- Keeps an upright sheet, which bears the front covers and sensors of a cleaning robot, at a fixed distance from the frame's posts.
- Gap to bridge: 62 mm, from post face to sheet.
- Post: 20 x 20 mm profile of aluminium 6063-T6, with a slot 6.2 mm wide down the middle of the face and an M5 nut in it.
- Sheet: 3 mm aluminium with a 5.5 mm hole on the same axis.
- An M5 screw runs through and clamps the stack with about 3 kN.
- Indoors, dry.
- Four per robot, 4,000 a year.

The end on the post decides the diameter, because it straddles the slot and only bears on both sides of it. A 10 mm spacer with broken edges would touch on 12 mm², and 3 kN would press with about 250 MPa, enough to dent the profile. At 16 mm the contact is 86 mm² and the pressure 35 MPa, and the spacer still lies within the 20 mm face.

It is a plain sleeve of 6061 bar, 62 mm long: drilled, chamfered by 0.5 mm on the outer edges and parted off. The bore is 6.6 mm. That leaves 0.8 mm round the screw, so a drill that wanders a little over 62 mm does no harm.

The model, in CadQuery:

```python
"""Carrier spacer."""

import cadquery as cq

CLEAR = {3: 3.4, 4: 4.5, 5: 5.5, 6: 6.6, 8: 9}  # ISO 273 clearance holes
EDGE_BREAK = 0.5
SHEET_T = 3
FRONT_POST = (150, -165)
PROFILE = 20
CARRIER_Y = -240
SPACER_D = 16

CARRIER_SPACER_L = FRONT_POST[1] - PROFILE / 2 - CARRIER_Y - SHEET_T
d = SPACER_D
bore = CLEAR[6]
length = CARRIER_SPACER_L

result = (
    cq.Workplane("XY")
    .circle(d / 2)
    .extrude(length)
    .faces("<Z or >Z")
    .edges()
    .chamfer(EDGE_BREAK)
    .faces(">Z")
    .workplane()
    .hole(bore)
)
```
